The outer half of a toy robot's right forearm closes, with an inner half, round an elbow link and a turning hand. Datum: the elbow axis on the joint plane between the halves. The wrist end is 37 mm below.

- Elbow link: an eye 14 mm across and 6 mm thick, centred on the plane, with a neck 8 mm wide. It must stop at straight and at 70 degrees.
- Inner half: brings a pivot sleeve 8 mm across with a 4.7 mm bore, which spans the eye. It takes a screw head on that side and has a socket 3.06 mm across, 24.5 mm below the axis. From 12 to 29 mm below the axis its edge has a rebate 0.8 mm deep, for a 0.7 mm lip on this half.
- Hand peg: a journal 7.2 mm across, with a 5 x 1.5 mm ring 5.4 mm above the wrist end and a 10 mm flange from 6.8 mm up. Its stop lug, reaching 6.2 mm from the axis and 2.2 mm long, sweeps through all of this half.
- Loads: 20 N at the palm, 49 mm below the elbow; a short 70 N pull on the hand.
- 100,000 a year; visible from outside.

Two joints have to be caught between shells, so this half is drawn off the joint plane and injection moulded in ABS, with 2 mm walls.

At the elbow a 4.6 mm post ends on the plane, inside the sleeve, and takes an 8 mm tapping screw. Crossed ribs on the post stop 3.1 mm from the plane and locate the eye. The link's slot is 3.15 mm deep here, and its two ends are the stops for the 20 N x 49 mm = 1.0 N m from the palm.

At the wrist a 1.1 mm rib with a 7.4 mm bore squeezes the ring. Three fins tie it to the side wall and take the flange's pull; the lug's path parts them from all but the rim of the end wall. The lug's path is cut 6.3 mm from the axis, right across this half, so the stops lie in the other one.

Toward the wrist a 3 mm peg, 5 mm long, is cemented into the inner half's socket, so the forearm needs only one screw. A raised pad decorates the outside. Over a plain core the wall behind its raised middle would be 3.3 mm thick or more, against 2 mm around the pad, and might sink where it is seen. So the core rises behind the pad in two steps, to 9.8 mm from the plane at the raised middle, 1.3 mm above a plain core's crown, and leaves a wall of 2 to 2.5 mm.

The model, in build123d:

```python
"""Right forearm outer. The origin is on the elbow axis, which is Z; Y points up along the arm, and the half lies on the -Z side of the joint plane."""

import math
from functools import cache, partial
from build123d import *

FOREARM = 37
RANGE = dict(waist=(-20, 20), neck=(-45, 45), swing=(-45, 150), spread=(0, 80), elbow=(0, 70), wrist=(-90, 90), hip=(-15, 15), knee=(0, 20))
SIDES = {1: "left", -1: "right"}
WALL = 2
RIB = 1
DRAFT = 2
RIB_DRAFT = 0.5
LIP, LIP_INSET, REBATE_INSET = 0.7, 1.15, 1.05  # stepped seam
SCREW_LENGTH = 8
PILOT_D = 1.8
CLEAR_D = 2.6
WELL_D = 4.8
POST_FLOOR = 1.4
POST_D = 4.6
POST_OUT = 1
WELL_FLOOR = 1.8
PLAY = 0.1  # on the radius of every moulded journal
GLAND = 1.2
PIVOT_D = 8
WRIST_RING = 5
CRADLE = (4.2, 6.6)
SPINE, FINS = 1.1, dict(waist=(3, 8.9), swing=(0, 6.4), hip=(4.3, 8.9), wrist=(0, 4.4))  # a cradle is a thin rib with fins, at these distances from the axis
PIVOT_LEAD = (0.5, 0.6)  # across and along: the nose of a pivot opens its friction ring
LUGS = dict(waist=[(-30, 30), (150, 210)], neck=[(-50, 50)], swing=[(0, 60)], hip=[(-30, 30), (150, 210)], wrist=[(55, 125)])  # stop lugs, in degrees round the spigot
LUG_SIZE = dict(waist=(4, 2.2), neck=(1.6, 3.6), swing=(3.2, 3.6), hip=(4, 2.2), wrist=(2.6, 2.2))  # height and length, for 20 N at a palm or sole
LINK = (8, 6)
LINK_EYE = 7
FORE = [(-40, -8.2, 8.2, 8.2, 0.58, 0.58), (-33, -9.5, 9, 9, 0.6, 0.6), (-20, -11.5, 10, 10, 0.74, 0.66), (-8, -12, 10.7, 10.5, 0.82, 0.68), (0, -12, 10.5, 10.5, 0.82, 0.68),
        (5, -11, 8.3, 10, 0.8, 0.68), (9.2, -6, 3, 8.5, 0.75, 0.7)]
FORE_PAD = [(-8.5, -10.5, 5), (-2, -18.5, 4), (5.5, -13.5, 5), (5, 4.5, 4), (-3.5, 6, 4), (-8, 1, 5)]
FORE_STEP, CUFF = [(-10.7, -6.3), (-14, -11)], (7.8, 27)  # the step below the elbow; radius and angle of the bevel at the wrist
FORE_PEG = (0, -24.5)
ADD, CUT, KEEP = Mode.ADD, Mode.SUBTRACT, Mode.INTERSECT


def sin(degrees):
    return math.sin(math.radians(degrees))


def cos(degrees):
    return math.cos(math.radians(degrees))


def tan(degrees):
    return math.tan(math.radians(degrees))


def polar(r, angle, about=(0, 0)):
    return about[0] + r * cos(angle), about[1] + r * sin(angle)


def box(x0, x1, y0, y1, r=0):
    return [(x, y, r) if r else (x, y) for x, y in ((x0, y0), (x1, y0), (x1, y1), (x0, y1))]


def centred(size, x=0, y=0, r=0):
    return box(x - size[0] / 2, x + size[0] / 2, y - size[1] / 2, y + size[1] / 2, r)


def sketch(points, inset=0, z=0):
    """A face through corners (x, y) or (x, y, radius), drawn in by inset."""
    corners = [Vector(p[0], p[1], z) for p in points]
    turn = math.copysign(1, sum(a.cross(b).Z for a, b in zip(corners, corners[1:] + corners[:1])))
    runs, edges = [], []
    for point, before, at, after in zip(points, corners[-1:] + corners, corners, corners[1:] + corners[:1]):
        a, b = (at - before).normalized(), (after - at).normalized()
        at += Vector(-a.Y - b.Y, a.X + b.X) * (turn * inset / (1 + a.dot(b)))
        if len(point) == 2:
            runs.append([at])
            continue
        r, half = max(point[2] - inset * turn * math.copysign(1, a.cross(b).Z), 0.2), math.acos(a.dot(b)) / 2
        runs.append([at - a * r * math.tan(half), at + (b - a).normalized() * r * (1 / math.cos(half) - 1), at + b * r * math.tan(half)])
    for run, following in zip(runs, runs[1:] + runs[:1]):
        if len(run) > 1:
            edges.append(Edge.make_three_point_arc(*run))
        if (run[-1] - following[0]).length > 1e-4:
            edges.append(Edge.make_line(run[-1], following[0]))
    return Face(Wire(edges))


def tiers(points, levels, on=Plane.XY, mode=ADD):
    """One outline carried through levels of (height, inset)."""
    return loft([on * sketch(points, inset, z) for z, inset in levels], ruled=True, mode=mode)


def pad(points, z0, z1, draft=1, inset=0, on=Plane.XY, mode=ADD):
    """An extrusion from z0 to z1 that narrows by its draft."""
    if not draft:
        return extrude(on * sketch(points, inset, z0), z1 - z0, dir=on.z_dir, mode=mode)
    return tiers(points, [(z0, inset), (z1, inset + abs(z1 - z0) * tan(draft))], on, mode)


def slab(points, half, draft=1, mode=ADD):
    """An extrusion to both sides of the parting."""
    return tiers(points, [(-half, half * tan(draft)), (0, 0), (half, half * tan(draft))], mode=mode)


def turned(profile, at=(0, 0), along=(0, 0, 1), arc=None, zero=None, mode=ADD):
    """A profile of (radius, distance) revolved about an axis; arc: only between two angles, counted from zero toward +Z."""
    along, up = Vector(along), Vector(0, 0, 1)
    if arc:
        start, about, angle = Vector(zero) * cos(arc[0]) + up * sin(arc[0]), Vector(zero).cross(up), arc[1] - arc[0]
    else:
        start, about, angle = Vector(1, 0, 0) if along.Z else -up, along, 360
        start = (start - along * start.dot(along)).normalized()
    return revolve(Plane(Vector(at), x_dir=start, z_dir=start.cross(along)) * sketch(profile), Axis(Vector(at), about), angle, mode=mode)


def peg(at, d, z0, z1, draft=RIB_DRAFT, mode=ADD):
    """A round boss or hole, d across at z0, that widens by its draft toward z1."""
    return turned([(0, z0), (d / 2, z0), (d / 2 + abs(z1 - z0) * tan(draft), z1), (0, z1)], at, mode=mode)


def flipped(shape, *planes):
    """The mirror image of a shape in each of the planes."""
    for plane in planes:
        shape = shape.mirror(plane)
    return shape


def mirrored(shape, *planes):
    with BuildPart() as image:
        add(shape)
        for plane in planes:
            mirror(about=plane, mode=Mode.REPLACE)
    return image.part


def even(rows, count):
    """Rows at even steps, on curves that pass through the given ones and never overshoot them."""
    steps = [math.hypot(b[0] - a[0], max(abs(v - u) for u, v in zip(a[1:5], b[1:5]))) for a, b in zip(rows, rows[1:])]
    rates = [[(v - u) / h for u, v in zip(a, b)] for a, b, h in zip(rows, rows[1:], steps)]
    slopes = [rates[0], *([2 * p * q / (p + q) if p * q > 0 else 0 for p, q in zip(a, b)] for a, b in zip(rates, rates[1:])), rates[-1]]
    out = []
    for i in range(count):
        s, k = i * sum(steps) / (count - 1), 0
        while k < len(steps) - 1 and s > steps[k]:
            s, k = s - steps[k], k + 1
        t, h = s / steps[k], steps[k]
        out.append([(1 + 2 * t) * (1 - t) ** 2 * a + t * (1 - t) ** 2 * h * p + t * t * (3 - 2 * t) * b + t * t * (t - 1) * h * q
                    for a, b, p, q in zip(rows[k], rows[k + 1], slopes[k], slopes[k + 1])])
    return out


def sections(rows, inset, count):
    """Rows of (y, x0, x1, front, back, fullness, fullness), each drawn in by inset square to the surface."""
    rows = [r if len(r) == 7 else (*r[:4], *r[3:]) for r in rows]
    fine, low, high = even(rows, 800), rows[0][0], rows[-1][0]
    for y, *sizes, k0, k1 in even(rows, count):
        if inset:
            y = low + inset + (y - low) * (1 - 2 * inset / (high - low))
            near = [(r, math.sqrt(max(inset**2 - (r[0] - y) ** 2, 0))) for r in fine if abs(r[0] - y) <= inset + 1e-6]
            sizes = [max(r[1] + w for r, w in near), *(min(r[k] - w for r, w in near) for k in (2, 3, 4))]
        yield y, *sizes, k0, k1


def arch(y, x0, x1, depth, k0, k1, base=0, draft=DRAFT, tilt=0):
    """Half a section, from x0 over its crown to x1. A fullness of 0.55 is round, 1 nearly square."""
    half, rise = (x1 - x0) / 2, depth - base
    lean = min(tan(draft) * abs(rise), 0.15 * half)
    poles = [(x0, base), (x0 + lean * k0, base + k0 * rise), (x0 + half - (half - lean * k0) * k0, depth),
             (x1 - half + (half - lean * k1) * k1, depth), (x1 - lean * k1, base + k1 * rise), (x1, base)]
    return Edge.make_bspline([(x, y - z * tan(tilt), z) for x, z in poles], [0, 0, 0, 0, 1, 1, 2, 2, 2, 2], 3)


def half_loft(rows, inset, count, front=True):
    arches = [arch(y, x0, x1, f if front else b, k0, k1, floor(inset) - 0.2, tilt=2 * n / (count - 1) - 1)  # the tilt gives the flat ends their draft
              for n, (y, x0, x1, f, b, k0, k1) in enumerate(sections(rows, inset, count))]
    return loft([Face(Wire([a, Edge.make_line(a @ 1, a @ 0)])) for a in arches])


def floor(inset):
    """Where a half body is cut off: rooms reach a little past the parting."""
    return -0.2 if inset else 0


EVERYWHERE = box(-150, 150, -150, 400)


def trim(inset, points=EVERYWHERE):
    """Keeps what lies above the parting and within an outline."""
    return pad(points, floor(inset), 34, DRAFT, inset, mode=KEEP)


def rim(body):
    return body.faces().filter_by(Plane.XY).group_by(Axis.Z)[0]


def shell(body, lip, fittings, opening=None, seam=EVERYWHERE):
    """A half shell with its bosses and ribs. The half with the lip takes the screws; the other has the rebate and their heads."""
    with BuildPart() as room:
        add(body(WALL))
        extrude(rim(body(WALL)), 2 * POST_OUT, dir=(0, 0, -1))
        if opening:
            add(opening)
        add(fittings, mode=CUT)
    with BuildPart() as step:
        if lip:
            extrude([face.moved(Pos(0, 0, -floor(1))) for face in rim(body(LIP_INSET))], LIP, dir=(0, 0, -1))
        else:
            extrude(rim(body(REBATE_INSET)), LIP + PLAY - floor(1), dir=(0, 0, 1))
        pad(seam, -2, 2, 0, 0.2 * lip, mode=KEEP)
    with BuildPart() as half:
        add(body(0))
        add(step.part, mode=ADD if lip else CUT)
        add(room.part, mode=CUT)
    return half.part


def pivot(at, lip, half, web=RIB):
    """The root of a pinned joint round an eye 2 x half thick: a screw post in the half with the lip, the sleeve that the eye turns on in the other."""
    peg(at, POST_D if lip else PIVOT_D, -POST_OUT if lip else 0, 34)
    gussets(at, half + PLAY, 12, web)


def sleeve(at, half):
    """The sleeve passes the parting and the whole eye, and slips over the other half's post."""
    (across, along), end = PIVOT_LEAD, 0.03 - half - PLAY
    outside = lambda z: PIVOT_D / 2 + z * tan(RIB_DRAFT)
    inside = lambda z: POST_D / 2 + 0.05 + (POST_OUT - z) * tan(RIB_DRAFT)
    turned([(inside(end) + 0.3, end), (outside(end) - across, end), (outside(end + along), end + along), (outside(POST_OUT), POST_OUT), (inside(POST_OUT), POST_OUT), (inside(end + 0.3), end + 0.3)], at)


def pilot(at, z0, z1):
    way = math.copysign(1, z1 - z0)
    turned([(0, z0 - way), (PILOT_D / 2 + 0.3, z0 - way), (PILOT_D / 2 + 0.3, z0), (PILOT_D / 2, z0 + 0.3 * way), (PILOT_D / 2 - abs(z1 - z0) * tan(RIB_DRAFT), z1), (0, z1)], at, mode=CUT)


def cored_depth(at, room):
    """How deep a post is cored: until POST_FLOOR of the wall is left, square to the skin."""
    hit, normal = max(room.find_intersection_points(Axis((*at, 0), (0, 0, 1))), key=lambda found: found[0].Z)
    return hit.Z + (WALL - POST_FLOOR - 0.8 * math.hypot(normal.X, normal.Y)) / abs(normal.Z)


def screw_holes(points, lip, room, seat=POST_OUT, length=SCREW_LENGTH):
    """Pilot holes cored down into the wall, or the wells for the heads. A long screw runs clear until its last SCREW_LENGTH."""
    for at in points:
        if lip:
            start = length - SCREW_LENGTH - seat
            if length > SCREW_LENGTH:
                peg(at, CLEAR_D, start, -seat - 1, mode=CUT)
            pilot(at, start, cored_depth(at, room))
        else:
            head = seat + WELL_FLOOR
            turned([(0, -1), (CLEAR_D / 2, -1), (CLEAR_D / 2, head), (WELL_D / 2, head), (WELL_D / 2 + 34 * tan(RIB_DRAFT), head + 34), (0, head + 34)], at, mode=CUT)


def gussets(at, z0, length, web):
    """Crossed ribs on a boss, whose ends are the shoulder for what sits on it."""
    for size in ((length, web), (web, length)):
        pad(centred(size, *at), z0, 34, -RIB_DRAFT)


def journal_r(ring):
    return ring / 2 + GLAND - PLAY


def cradle(at, along, reach, joint, end=CRADLE[1] - 0.1):
    """The thin rib that squeezes a spigot's ring, and the fins that tie it to the wall and take the flange's thrust."""
    on = Plane((*at, 0), x_dir=along, z_dir=(0, 0, 1))
    pad(centred((SPINE, 2 * reach), sum(CRADLE) / 2), 0, 34, -RIB_DRAFT, on=on)
    for y in {s * fin for fin in FINS[joint] for s in SIDES}:
        pad(box(WALL / 2, end, y - RIB / 2, y + RIB / 2), 0.1, 34, -RIB_DRAFT, on=on)


def seat(at, along, zero, r, joint, turn=0):
    """The female side of a swivel, as a cutter: the bore, and the notches whose ends stop the lugs."""
    outer, length = r + LUG_SIZE[joint][0] + PLAY, LUG_SIZE[joint][1]
    turned([(0, -3), (r + PLAY, -1.2), (r + PLAY, CRADLE[1] + 0.8), (0, CRADLE[1] + 0.8)], at, along)
    for lug in LUGS[joint]:
        turned([(r - 1, -1.8), (outer, -0.7), (outer, length + 0.4), (r - 1, length + 0.8)], at, along, [a + b + turn for a, b in zip(lug, RANGE[joint])], zero)


def eye(half, r, mode=ADD):
    turned([(0, -half), (r - half * tan(1), -half), (r, 0), (r - half * tan(1), half), (0, half)], mode=mode)


@cache
def forearm_body(outer, inset=0):
    with BuildPart() as arm:
        half_loft(FORE, inset, 14)
        trim(inset, [(-14, -FOREARM), (20, -FOREARM), (20, 10), (-7.6, 10, 10), *FORE_STEP])
        if not inset:
            turned([(0, -FOREARM - 1), (CUFF[0] - tan(CUFF[1]), -FOREARM - 1), (CUFF[0] + 25 * tan(CUFF[1]), 25 - FOREARM), (20, 20), (0, 20)], along=(0, 1, 0), mode=KEEP)
        if outer and not inset:
            tiers(FORE_PAD, [(6, -0.1), (10.7, 0), (11.1, 0.5)])
            tiers(FORE_PAD, [(10.5, 1.2), (11.5, 1.3), (11.8, 1.7)])
        if outer and inset:  # the core rises behind the pad, so that the wall doesn't sink; the elbow's cross rib runs into its sides
            tiers(FORE_PAD, [(6, inset + 0.1), (11.1 - inset, inset + 0.2), (11.8 - inset, inset + 1.3)])
    return arm.part


@cache
def elbow_slot():
    neck, fold = LINK[0] / 2 + 0.1, 90 + RANGE["elbow"][1]  # the slot's two ends stop the link
    with BuildPart() as slot:
        slab([(neck, 0), (neck, 12), (-14, 12), polar(14, fold, polar(neck, fold + 90)), polar(neck, fold + 90)], LINK[1] / 2 + 0.15, 3)
        eye(LINK[1] / 2 + 0.15, LINK_EYE + 0.3)
    return slot.part


@cache
def wrist_seat():
    with BuildPart() as cutter:
        seat((0, -FOREARM), (0, 1, 0), (1, 0, 0), journal_r(WRIST_RING), "wrist")
    return cutter.part


@cache
def forearm_half(outer):
    body = partial(forearm_body, outer)
    with BuildPart() as fittings:
        pivot((0, 0), outer, LINK[1] / 2)
        cradle((0, -FOREARM), (0, 1, 0), 12, "wrist")
        peg(FORE_PEG, 3 if outer else 5.4, 1 - 2 * outer, 14)  # peg and socket, cemented, at the wrist
    with BuildPart() as half:
        add(shell(body, outer, fittings.part, elbow_slot(), box(-15, 15, -29, -12)))
        add(wrist_seat() if outer else flipped(wrist_seat(), Plane.XY), mode=CUT)
        screw_holes([(0, 0)], outer, body(WALL))
        if outer:
            turned([(0, 0), (1.5, 0), (1.455, -4.6), (1.2, -5), (0, -5)], FORE_PEG)
        else:
            sleeve((0, 0), LINK[1] / 2)
            turned([(0, 0), (1.75, 0), (1.75, 1), (1.53, 1.3), (1.47, 7.4), (0, 7.4)], FORE_PEG, mode=CUT)
    return half.part


result = mirrored(forearm_half(True), Plane.XY)
```
